Something has to hold a soft seal in the end of a ball nut, and come out again with a pick when the seal is changed. It carries only the seal's light push, in grease at up to 60 °C.

Measured from the nut's end face, a 38.4 mm recess has a groove from 1.0 to 2.3 mm deep in, 39.4 mm in diameter. The seal's flat outer face lies at 2.2 mm; its firm rim covers radii from 17.8 to 19.2 mm. A 32 mm screw turns through the middle and must not be touched. Nothing may stand out of the end face. Quantity: 24,000 a year.

Spring steel wire, 1.2 mm thick, fills the space between the groove's outer wall and the seal, and a wire bender forms the ring without a press tool.

I make it a nine-sided polygon with one corner left open. The other eight corners bear on the groove's floor at 39.4 mm and reach 0.5 mm behind the land. The sides cut inward, so the wire's centre line runs between 18.1 and 19.1 mm radius, all on the seal's firm rim. Their inner edge, at 17.5 mm, stays 1.5 mm off the screw. At mid-side there is nearly 0.5 mm between wire and recess wall, where a pick gets hold.

The gap decides whether it goes in. The ends stand 3.35 mm apart; closing them takes 3.35 / π = 1.07 mm off the diameter, to 38.33 mm, which just passes the 38.4 mm recess. Bends have a 3 mm centre-line radius, 2.4 mm inside, or two wire thicknesses.

CAD program (CadQuery, mm):

```python
"""Retaining ring. Z = 0 is the middle of the wire, 1.6 mm in from the nut's end face."""

import math
import cadquery as cq

RING_GROOVE_D = 39.4
WIRE_D, RING_SIDES, RING_BEND_R = 1.2, 9, 3
RING_GAP = 4


def polar(r, angle):
    a = math.radians(angle)
    return cq.Vector(r * math.cos(a), r * math.sin(a), 0)


corner = RING_GROOVE_D / 2 - WIRE_D / 2 + RING_BEND_R * (1 / math.cos(math.pi / RING_SIDES) - 1)
corners = [polar(corner, 360 * n / RING_SIDES) for n in range(RING_SIDES)]
start, end = (corners[0] + (corners[n] - corners[0]).normalized() * (RING_GAP / 2) for n in (1, -1))


def ring_line():
    """The wire's centre line: a polygon, open at one corner, whose bends bear on the groove's floor."""
    bend_top = RING_GROOVE_D / 2 - WIRE_D / 2
    half_turn = 180 / RING_SIDES
    line = cq.Workplane("XY").moveTo(start.x, start.y)
    for n in range(1, RING_SIDES):
        angle = 360 * n / RING_SIDES
        center = polar(bend_top - RING_BEND_R, angle)
        p0, p1, p2 = (center + polar(RING_BEND_R, angle + a) for a in (-half_turn, 0, half_turn))
        line = line.lineTo(p0.x, p0.y).threePointArc((p1.x, p1.y), (p2.x, p2.y))
    return line.lineTo(end.x, end.y).wire()


line = ring_line()
ring = (
    cq.Workplane(cq.Plane(origin=start, xDir=(0, 0, 1), normal=corners[1] - corners[0]))
    .circle(WIRE_D / 2)
    .sweep(line)
)

result = ring
```
